- Top of a drone motor's outer rotor: it joins magnet ring, shaft and propeller.
- Datum: the motor's mounting face, z up along the axis.
- Magnet ring: 120 mm outside, 116 mm bore, upper edge at z 45, glued to the bell. The magnets inside it end at z 40.
- Shaft: 15.04 mm from z 51 up and 15 mm below, pressed in from above; the underside of its head lies at z 65.
- Upper bearing: top at z 50, inner ring 20.4 mm across.
- Stator: 111 mm across up to z 40, windings 106 mm across up to z 43.5. Its heat must leave past the bell.
- Propeller hub: sits at z 65, with four M4 screws at (±12, ±11). Under it, at (±38, 0), the blades' M8 bolts reach down to z 60, with nuts 13 mm across flats.
- Loads: 22 N m and 432 N upward at 3,300 rpm.
- Rain and spray. 800 a year.

The fits for shaft and magnet ring must share one axis, so the bell is turned from 6061-T6, then slotted, drilled and anodised.

A spigot of 115.94 mm, 3 mm deep, centres the magnet ring. The 15 mm bore grips the shaft over 13.5 mm, from z 51 to the chamfer at z 64.5. The bore's nose is 19 mm across, so it rests on the bearing's inner ring and touches nothing that stands still.

The underside lies at z 53, 9.5 mm above the windings. From there the top is 5 mm thick at the boss and thins to about 3 mm near the rim. The boss is 12 mm thick and gives the M4 screws three diameters of thread.

Heat leaves through 18 slots, 13 mm wide, under the top edge. The posts between them are about 6 mm wide, and each carries only 22 / 0.0575 / 18 = 21 N of the torque.

CAD program (CadQuery, mm):

```python
"""Motor bell."""

import cadquery as cq

BASE_H = 50
SHAFT_D = 15
BELL_D = 120
CAN_BORE = 116
CAN_TO = 45
BELL_RIM_BORE, BELL_SPIGOT, BELL_UNDER, BELL_EDGE, BELL_DOME, BELL_TOP, BELL_BOSS_D, BELL_NOSE_D = 110, 3, 53, 55, 58, 65, 50, 19
VENTS, VENT_W, VENT_TOP = 18, 13, 51
HUB_HOLES = [(x, y) for x in (-12, 12) for y in (-11, 11)]


def turned(profile):
    """A round piece, from the (diameter, z) corners of its half section."""
    return (
        cq.Workplane("XZ")
        .polyline([(d / 2, z) for d, z in profile])
        .close()
        .revolve(360, (0, 0, 0), (0, 1, 0))
    )


BELL_FOOT = CAN_TO - BELL_SPIGOT
BELL_TOPSIDE = [(SHAFT_D + 1, BELL_TOP), (BELL_BOSS_D - 1, BELL_TOP), (BELL_BOSS_D, BELL_TOP - 0.5), (BELL_BOSS_D, BELL_DOME), (BELL_D - 6, BELL_EDGE + 1), (BELL_D, BELL_EDGE - 1), (BELL_D, CAN_TO)]
BELL_SPIGOT_SIDE = [(CAN_BORE - 0.06, CAN_TO), (CAN_BORE - 0.06, BELL_FOOT + 0.5), (CAN_BORE - 1.06, BELL_FOOT)]
BELL_UNDERSIDE = [(BELL_RIM_BORE, BELL_FOOT), (BELL_RIM_BORE, BELL_UNDER), (BELL_NOSE_D, BELL_UNDER), (BELL_NOSE_D, BASE_H), (SHAFT_D, BASE_H), (SHAFT_D, BELL_TOP - 0.5)]

vents = (
    cq.Workplane("XY")
    .workplane(offset=VENT_TOP)
    .polarArray(BELL_D / 2 - 2, 0, 360, VENTS)
    .rect(14, VENT_W)
    .extrude(BELL_FOOT - VENT_TOP)
)
hub_holes = (
    cq.Workplane("XY")
    .workplane(offset=BELL_TOP)
    .pushPoints(HUB_HOLES)
    .circle(4 / 2)
    .extrude(BELL_UNDER - BELL_TOP)
)

bell = turned(BELL_TOPSIDE + BELL_SPIGOT_SIDE + BELL_UNDERSIDE).cut(vents).cut(hub_holes)

result = bell
```
